Close the front of a small suction fan while leaving its rim open, since the air blows out all round. Datum: the motor's face, z toward the dust bin. The impeller is 25 mm across, with blade tops at z = 6.6 mm and a hub 4.8 mm across that ends at z = 6.8 mm. The housing's back plate ends at z = 1.2 mm. At radius 16.4 mm, at 160° and −20°, it has 2.6 mm holes, each in a round recess 5.1 mm across whose floor is at z = 1.2 mm and whose raised rim ends at z = 1.8 mm. Your outer face carries a foam ring, 21 mm outside, 15 mm inside and 2.5 mm thick, which the bin's wall at z = 10.1 mm should squeeze by about 0.8 mm. Flow is 0.8 litre a second at 14,000 rpm. With the bin out, no finger may touch the blades. 200,000 a year.

The foam sets the outer face: 10.1 + 0.8 − 2.5 = 8.4 mm. A plate 1.2 mm thick then has its inner face at 7.2 mm, 0.6 mm above the blades, close enough to limit leakage back over them. It is 26 mm across, so it just covers the impeller.

Only two posts join it to the housing, so the rim stays open over a height of 6.0 mm. They are 5.0 mm across at their tips, sit in the recesses to centre the cover, and clear the impeller by more than 1 mm. Self-tapping screws, 2.3 x 8 mm, come through the back plate and bite 6.8 mm.

The inlet is 14.4 mm, just inside the foam. A finger could enter that, so two bars 1.2 mm wide cross it, 0.4 mm above the hub. A single bar would leave two gaps of 6.6 mm. That stops a grown finger but not a toddler's, for which the usual test finger is 5.6 mm across, and the blades lie only 1.8 mm below the outer face. The two bars, centred 2.6 mm to either side of the middle, leave three gaps of 4.0 mm, into which a round tip of 5.6 mm sinks only 2.8 − √(2.8² − 2.0²) = 0.8 mm. The open rim needs a guard too: with the bin out, the same finger could reach round the plate's edge, the 6.0 mm opening would let it in, and the blades start only 0.7 mm inside. So the cover also has seven ribs, 1.2 mm thick, from its inner face to z = 1.4 mm, just short of the back plate. They run from radius 13.2 to 16.2 mm, at 0°, 20°, 40°, 140°, 180°, 200° and 220°, with the plate widened to 33 mm at the sides to carry them. A rib at −40° would strike the wall of the brush's recess in the robot's base; there that wall leaves only 1.6 mm under the post, and the widened plate covers the rest. With the posts the ribs leave gaps of at most 4.6 mm at the sides, and take only 8.4 of the 82 mm round the rim; above and below, the robot's deck and floor lie too close for a finger. A small fingertip must still be tested, there and at the open rim. ABS takes these screws well, and the piece moulds with a straight pull.

The part in build123d (millimetres):

```python
"""Fan cover."""

from math import cos, radians, sin, tan
from build123d import *

DRAFT, FINE = 1.0, 0.7
PILOT = 1.84
BOSS = 5.0
EAR = 6.6


def polar(r, angle, about=(0, 0)):
    return about[0] + r * cos(radians(angle)), about[1] + r * sin(radians(angle))


def lean(height, angle=DRAFT):
    return height * tan(radians(angle))


FAN_PLATE_D, FAN_COVER_Z, FAN_WALL = 26.0, 7.2, 1.2
FAN_EARS = [polar(16.4, 160), polar(16.4, -20)]
FAN_INLET_D = 14.4
GASKET = (21.0, 15.0, 2.5)  # the bin squeezes it by 30%
BAR_X = 2.6  # the inlet's two bars leave three gaps of 4.0
RIB_R, RIB_Z = (13.2, 16.2), 1.4
RIB_ANGLES = (0, 20, 40, 140, 180, 200, 220)  # none at -40, where the wall of the brush's recess stands
WINGS = (33.0, 22.4)  # the plate's width and height where it carries the ribs
CUT = Mode.SUBTRACT


def disc(d, *places):
    with BuildSketch() as s:
        with Locations(*(places or [(0, 0)])):
            Circle(d / 2)
    return s.sketch


def pad(w, h, *places, r=0):
    with BuildSketch() as s:
        with Locations(*(places or [(0, 0)])):
            RectangleRounded(w, h, r) if r else Rectangle(w, h)
    return s.sketch


def link(a, b, width):
    """A bar with round ends about a and b."""
    with BuildSketch() as s:
        SlotCenterPoint(((a[0] + b[0]) / 2, (a[1] + b[1]) / 2), b, width)
    return s.sketch


def figure(*corners):
    """A polygon; a third number rounds that corner."""
    with BuildSketch() as s:
        Polygon(*[c[:2] for c in corners], align=None)
        for c in corners:
            if len(c) > 2:
                fillet(s.vertices().sort_by_distance((*c[:2], 0))[0], c[2])
    return s.sketch


def radial(r, *angles, about=(0, 0)):
    """Places at a radius, each with its x pointing outward."""
    return [Pos(*polar(r, a, about)) * Rot(Z=a) for a in angles]


def prism(sketch, z0, z1, draft=DRAFT):
    """The sketch drawn from z0 to z1, narrowing toward z1 by the draft."""
    with BuildPart() as p:
        extrude(sketch, amount=abs(z1 - z0), dir=(0, 0, 1), taper=draft)
        if z1 < z0:
            mirror(about=Plane.XY, mode=Mode.REPLACE)
    return Pos(Z=z0) * p.part


def draw(sketch, z0, z1, draft=DRAFT, mode=Mode.ADD):
    add(prism(sketch, z0, z1, draft), mode=mode)


def spun(*profile):
    """A profile of (r, z) revolved about z."""
    with BuildPart() as p:
        revolve(Plane.XZ * figure(*profile), Axis.Z)
    return p.part


def bore(d, z0, z1, *places, lead=0.25):
    """Cuts straight holes from z0 to z1, with a lead-in at z0."""
    mouth = z0 + (lead if z1 > z0 else -lead)
    with Locations(*(places or [(0, 0)])):
        add(spun((0, z0), (d / 2 + lead, z0), *([(d / 2, mouth)] if lead else []), (d / 2, z1), (0, z1)), mode=CUT)


def pilots(z0, z1, *places):
    """Cuts drafted holes for self-tapping screws, which enter at z0."""
    mouth, r = z0 + (0.3 if z1 > z0 else -0.3), PILOT / 2
    with Locations(*places):
        add(spun((0, z0), (r + 0.3, z0), (r, mouth), (r - lean(abs(z1 - mouth), FINE), z1), (0, z1)), mode=CUT)


def screw_posts(places, z0, z1, depth):
    draw(disc(BOSS + 2 * lean(abs(z1 - z0), FINE), *places), z0, z1, FINE)
    pilots(z1, z1 + (depth if z0 > z1 else -depth), *places)


def fan_plate():
    with BuildSketch() as s:
        add([disc(FAN_PLATE_D), link(*FAN_EARS, EAR)])
    return s.sketch


def fan_wings():
    """The plate's wider sides, which carry the ribs."""
    width, height = WINGS
    with BuildSketch() as s:
        Circle(width / 2)
        Rectangle(2 * width, height, mode=Mode.INTERSECT)
    return s.sketch


top = FAN_COVER_Z + FAN_WALL
with BuildPart() as p:
    draw(fan_plate(), FAN_COVER_Z, top, 0)
    draw(fan_wings(), FAN_COVER_Z, top, 0)
    # The ribs keep a toddler's finger out of the open rim
    draw(pad(RIB_R[1] - RIB_R[0], FAN_WALL, *radial(sum(RIB_R) / 2, *RIB_ANGLES)), FAN_COVER_Z, RIB_Z, FINE)
    screw_posts(FAN_EARS, FAN_COVER_Z, FAN_WALL, FAN_COVER_Z)
    bore(FAN_INLET_D, top, FAN_COVER_Z, lead=0.3)
    draw(pad(FAN_WALL, GASKET[0], (BAR_X, 0), (-BAR_X, 0)), FAN_COVER_Z, top, 0)  # keep a toddler's finger out while the bin is away

result = p.part
```
